Inside a sealed hull, this part carries a 5.2 kg battery. It hangs on the hull's end cap, and cap, tray and battery are drawn out together like a drawer. Once out, the cap alone must be able to carry everything.

Measure from the cap's inner face and from the hull's axis. The hull's bore is 160 mm. The cap has a recess of 142 mm diameter that reaches out to 22 mm, and its bottom may be tapped for M4. At 425 mm a disc supports the far end while the tray is in the hull; it has two M4 holes, 20 mm to each side of the axis.

The battery is 300 x 112 x 72 mm, with four M3 threads in its base at ±135 and ±42 mm. A contactor (46 x 40 x 48 mm, threads at ±17) and a fuse holder (56 x 24 x 26 mm, threads at ±22) go between it and the cap. Leave the way from the cap's connectors open. One is needed, for dry air.

Drawn out, the battery's 51 N acts 255 mm from the cap, a moment of 13 N m. A flat 3 mm shelf would sag about 14 mm there, so the tray becomes a channel, laser-cut from 3 mm 5052 sheet and bent.

It is 128 mm wide, and its floor lies 41 mm below the axis, which fits the bore with the battery on it. The sides are at least 25 mm high along the battery. Toward the cap they rise to 26 mm above the axis and turn inward as two ears, 52 mm high, which just fit the recess. The floor stops 26 mm from the cap and leaves the middle open for leads.

Each ear has two M4 screws, 34 mm apart in height, so that they resist tipping. Tray, disc, contactor and fuse holder weigh about 1 kg together and add 2 N m to the battery's 13: 15 N m / 34 mm, shared by two, is 220 N a screw. The ear bends over 14.5 mm, at about 80 MPa, which the sheet bears easily.

At the far end a 64 mm tongue is bent up to the disc. Ears and tongue are bent first, then the long sides.

CAD program (CadQuery, mm):

```python
"""Battery tray. A channel whose sides rise toward the cap and end in ears, so that the cap can carry the battery out of its hull.
Origin: at the cap's inner face, on the floor's underside, 41 mm below the hull's axis; x runs into the hull, z up."""

import cadquery as cq

CLEAR = {3: 3.4, 4: 4.5, 5: 5.5, 6: 6.6}  # clearance holes
TRAY_T = 3
TRAY_L = 425
TRAY_TONGUE = 64
TRAY_NECK = 26
TRAY_SCREW_X = 20
BATTERY_TRAY = (128, 41)
CHEEK_H, CHEEK_RISE, CHEEK_TO = 25, (60, 200), 409  # the battery tray's sides: height, the stretch over which they fall to it, and their end
EAR_H, EAR_IN, EAR_SCREW = 26, 40, (48, 17)  # half height and inner edge of its ears, and a screw in one
TRAY_SCREWS, EAR_SCREWS = [(s * TRAY_SCREW_X, 0) for s in (-1, 1)], [(a * EAR_SCREW[0], b * EAR_SCREW[1]) for a in (-1, 1) for b in (-1, 1)]
BATTERY = (300, 112, 72, ((-135, -42), (-135, 42), (135, -42), (135, 42)))
CONTACTOR, MAIN_FUSE = (46, 40, 48, ((-17, 0), (17, 0))), (56, 24, 26, ((-22, 0), (22, 0)))
BATTERY_AT = (255, 0)
CONTACTOR_AT = (62, -26)
MAIN_FUSE_AT = (62, 30)


def holes_of(unit, *places):
    return [(x + a, y + b) for x, y in places for a, b in unit[3]]


BATTERY_SCREWS = holes_of(BATTERY, BATTERY_AT) + holes_of(CONTACTOR, CONTACTOR_AT) + holes_of(MAIN_FUSE, MAIN_FUSE_AT)
FLANGE_OVER = 10  # of a tray's flange, past its screws

(width, drop), t = BATTERY_TRAY, TRAY_T
half, top = width / 2, drop + EAR_H


def angle(*corners):
    """A strip with one bend, through its six corners: the first is the bend's outside, the fourth its inside."""
    sketch = cq.Sketch().polygon([*corners, corners[0]])
    for corner, radius in ((corners[3], t), (corners[0], 2 * t)):
        sketch = sketch.reset().vertices(cq.selectors.NearestToPointSelector((*corner, 0))).fillet(radius)
    return sketch.reset()


side = (
    cq.Workplane("YZ")
    .workplane(offset=TRAY_NECK)
    .placeSketch(angle((half, 0), (half, top), (half - t, top), (half - t, t), (0, t), (0, 0)))
    .extrude(CHEEK_TO - TRAY_NECK)
)
ear = (
    cq.Workplane("XY")
    .workplane(offset=drop - EAR_H)
    .placeSketch(angle((0, half), (0, EAR_IN), (t, EAR_IN), (t, half - t), (TRAY_NECK, half - t), (TRAY_NECK, half)))
    .extrude(2 * EAR_H)
)
above_cheek = (
    cq.Workplane("XZ")
    .polyline([(CHEEK_RISE[0], top), (CHEEK_RISE[1], CHEEK_H), (CHEEK_TO, CHEEK_H), (CHEEK_TO, top)])
    .close()
    .extrude(-half)
)
channel = side.union(ear).cut(above_cheek).mirror("XZ", union=True)

end, tongue = TRAY_L, drop + FLANGE_OVER
flange = (
    cq.Workplane("XZ")
    .placeSketch(angle((end, 0), (end, tongue), (end - t, tongue), (end - t, t), (CHEEK_TO, t), (CHEEK_TO, 0)))
    .extrude(TRAY_TONGUE / 2, both=True)
)
channel = channel.union(flange)

channel = channel.cut(cq.Workplane("XY").pushPoints(BATTERY_SCREWS).circle(CLEAR[3] / 2).extrude(t))
for x, places in ((0, EAR_SCREWS), (end - t, TRAY_SCREWS)):
    channel = channel.cut(
        cq.Workplane("YZ", origin=(x, 0, drop)).pushPoints(places).circle(CLEAR[4] / 2).extrude(t)
    )

result = channel
```
